One ring sits at each end of a servo motor's rotor. It stops the magnets endwise and gives metal to remove for balancing.

- Shaft seat: 22.04 mm. The front ring fills the 4 mm between a shaft shoulder and the magnets; both rings are the same.
- Magnets lie between 33 and 39 mm diameter under a band 39.5 mm across. The band must not scrape when the rotor enters the stator.
- Stator bore: 40.4 mm.
- The ring must not short the magnets' field.
- The rotor weighs about 1.1 kg and is balanced to G2.5 at 4,000 rpm.
- It must stay tight after an 80 K rise.
- 2,000 a year.

The field rules out magnetic steel, and balancing wants a heavy metal that drills cleanly. That points to brass C360, turned and bored from bar in one chucking.

G2.5 at 4,000 rpm allows 2.5 / 419 = 6 µm, or 6.6 g mm for 1.1 kg. A hole 3 mm wide and 3 mm deep removes 0.18 g, which at 16 mm radius corrects 2.9 g mm. That is less than half the limit, so shallow holes in the 4 mm ring correct in fine enough steps.

The outside is 39.8 mm. It stands 0.15 mm proud of the band all round and touches the stator first during assembly, yet clears the bore by 0.3 mm in service.

The bore is 22.00 mm, a 0.04 mm shrink fit. Brass outgrows steel by about 0.014 mm over 80 K, so it stays tight. All edges have 0.3 mm chamfers.

The model, in CadQuery:

```python
"""Balance ring. The finished rotor is balanced to G2.5 by drilling its outer face; the holes differ from rotor to rotor"""

import cadquery as cq

EDGE = 0.3
SLEEVE_BORE = 22
BALANCE_D, BALANCE_T = 39.8, 4  # a ring at each end stops the magnets and stands proud of the band

result = (
    cq.Workplane("XY")
    .circle(BALANCE_D / 2)
    .circle(SLEEVE_BORE / 2)
    .extrude(BALANCE_T)
    .faces("|Z")
    .edges()
    .chamfer(EDGE)
)
```
